Behind its wheels, a disinfection robot drags a washable cloth, 3 mm thick, and this plate carries it. Datum: the floor and the robot's middle; x is to the right. The robot's cover lies 10 mm up and is 3 mm thick. Its two 7 mm holes, 98 mm behind at x = ±62, guide the plate, and a spring above each presses down with 1.3 N. A groove in the cover's underside, 7.4 mm wide and reaching 12.6 mm above the floor, leaves room for the plate's edge; its outer side runs 20.3 mm inside the body's outline and, in front, 63.3 mm behind the middle. The plate must rise 5 mm over strips and cables, and drop 1 mm. Wheel bays end 59 mm behind; the body is a rounded square of 330 mm. A roller, 24 by 12 mm, turns 124 mm behind. Keep ways open for drains at (−24, 88), (24, 104) and (±92, 104) behind, and for a driver to cover screws at (±84, 92) and (±32, 128). Four hook tapes, 56 by 12 by 0.6 mm, hold the cloth. 20,000 a year.

To rise 5 mm under a cover at 10 mm, plate and cloth together may be only 5 mm thick. The cloth takes 3, so the plate is 2 mm of ABS.

So thin a plate needs an edge that stiffens it and meets obstacles gently. I make it a shallow dish: round the edge it climbs at 32° to a rim 7.5 mm above the floor, so a 4 mm strip lifts the plate and doesn't stop it. It starts 64 mm behind the middle, clear of the wheel bays, and covers about 266 by 80 mm. When the plate has risen 5 mm, the rim stands 12.5 mm up, inside the cover's groove and 0.1 mm short of its top.

Two pegs of 6.5 mm pass the cover's holes with half a millimetre to spare, so the plate can tilt with the floor. They end 14 mm up. A washer screwed on each catches on the cover after 1 mm of drop and seats the spring.

The tapes lie flush in recesses. Eight holes of 6.4 mm serve drains and screwdriver, and a slot clears the roller.

CAD program (FreeCAD, mm):

```python
"""Mop plate."""

import math
import FreeCAD as App
import Part
from FreeCAD import Vector

DRAFT = 1  # walls and bosses
RIB_DRAFT = 0.6  # ribs, bores and deep cores
PILOT = 2.35
SIDES = (-1, 1)  # left, right
BASE = (165, 520, (165, 520, 124), (165, 520, 124))
DRAINS = [(-24, -88), (24, -104), (0, -46), (-92, -104), (92, -104)]
COVER_Z = 10
COVER_WALL = 3
COVER_SCREWS = [(s * x, y) for x, y in ((72, 70), (130, 44), (56, 0), (84, -92), (32, -128)) for s in SIDES]
CUP_D = 6.4
CASTER_D = 24
CASTER_W = 12
ROLLER_Y = -124
MOP_Y = -64
MOP_INSET = 21
CLOTH_T = 3
MOP_T = 2
MOP_RIM_Z = 7.5
MOP_SAG = 1
MOP_LAND_Z, MOP_LEAN = MOP_RIM_Z - 0.8, 58  # the rim's blunt edge, and the lean of its ramp from upright
MOP_PEGS, MOP_PEG_D, MOP_PEG_TOP = [(s * 62, -98) for s in SIDES], 6.5, COVER_Z + COVER_WALL + MOP_SAG
TAPE, TAPES = (56, 12, 0.6), [(s * x, y) for x, y in ((86, -79), (44, -114)) for s in SIDES]


def tan(angle):
    return math.tan(math.radians(angle))


def unit(v):
    return Vector(v).normalize()


def pad(x, y, length, width, z0, z1, radius):
    """An upright block with rounded corners, centred on x, y."""
    box = Part.makeBox(length, width, z1 - z0, Vector(x - length / 2, y - width / 2, z0))
    return box.makeFillet(radius, [e for e in box.Edges if abs(e.Vertexes[0].Z - e.Vertexes[1].Z) > 0.1])


def peg(x, y, d, z0, z1, angle=DRAFT):
    """A round boss or hole, d across at z0 and narrower toward z1."""
    base, way, high = Vector(x, y, z0), Vector(0, 0, z1 - z0), abs(z1 - z0)
    if angle:
        return Part.makeCone(d / 2, d / 2 - high * tan(angle), high, base, way)
    return Part.makeCylinder(d / 2, high, base, way)


def pilot(x, y, z0, z1, d=PILOT, angle=RIB_DRAFT):
    """A hole for a tapping screw that enters at z0, with its lead-in."""
    return peg(x, y, d, z0, z1, angle).fuse(peg(x, y, d + 0.8, z0, z0 + math.copysign(0.7, z1 - z0), 35))


def roller_opening(z0, z1):
    return pad(0, ROLLER_Y, CASTER_W + 1.2, CASTER_D + 3, z0, z1, 1)


def mop_outline(z, inset=0):
    """The rear of the base's outline, cut straight at MOP_Y with rounded corners, set in by inset."""
    half, side_r, _, (length, end_r, corner_r) = BASE
    side_c, end_c = Vector(half - side_r, 0, z), Vector(0, end_r - length, z)
    span, a, b = (end_c - side_c).Length, side_r - corner_r, end_r - corner_r
    along, reach = unit(end_c - side_c), (span**2 + a**2 - b**2) / (2 * span)
    corner_c = side_c + along * reach + Vector(along.y, -along.x, 0) * math.sqrt(a**2 - reach**2)

    # The fillet between the straight cut and the corner arc
    fillet_y = MOP_Y - 14
    gap = corner_r - MOP_INSET - 14
    fillet_c = Vector(corner_c.x + math.sqrt(gap**2 - (fillet_y - corner_c.y) ** 2), fillet_y, z)

    up, u, v = Vector(0, 1, 0), unit(fillet_c - corner_c), unit(corner_c - end_c)
    fillet_r, arc_r = 14 - inset, corner_r - MOP_INSET - inset
    right = [fillet_c + d * fillet_r for d in (up, unit(up + u), u)]
    right += [corner_c + d * arc_r for d in (unit(u + v), v)]
    left = [Vector(-p.x, p.y, z) for p in reversed(right)]
    ring = right + [Vector(0, MOP_INSET + inset - length, z)] + left
    edges = [Part.Arc(*ring[k : k + 3]).toShape() for k in range(0, 10, 2)]
    edges.append(Part.LineSegment(ring[-1], ring[0]).toShape())
    return Part.Wire(edges)


def mop_drafted(z0, z1, angle, inset=0):
    """The mop's outline from z0 up or down to z1; its sides lean in by angle."""
    lean = abs(z1 - z0) * tan(angle)
    return Part.makeLoft([mop_outline(z0, inset), mop_outline(z1, inset + lean)], True, True)


def mop_hollow():
    return mop_drafted(MOP_RIM_Z, CLOTH_T + MOP_T, MOP_LEAN, 2)


top = CLOTH_T + MOP_T
plate = mop_drafted(MOP_LAND_Z, CLOTH_T, MOP_LEAN).fuse(mop_drafted(MOP_LAND_Z, MOP_RIM_Z, DRAFT))
plate = plate.cut(mop_hollow())
plate = plate.multiFuse([peg(x, y, MOP_PEG_D, top, MOP_PEG_TOP, RIB_DRAFT) for x, y in MOP_PEGS]).removeSplitter()
plate = plate.cut([pilot(x, y, MOP_PEG_TOP, top - 0.5) for x, y in MOP_PEGS])
plate = plate.cut([pad(x, y, TAPE[0] + 0.4, TAPE[1] + 0.4, CLOTH_T, CLOTH_T + TAPE[2], 0.5) for x, y in TAPES])
plate = plate.cut([roller_opening(CLOTH_T, MOP_RIM_Z)] + [peg(x, y, CUP_D, CLOTH_T, MOP_RIM_Z, 0) for x, y in DRAINS + COVER_SCREWS if y < MOP_Y])  # for drains, and for the driver

result = plate.removeSplitter()
Part.show(result)
```
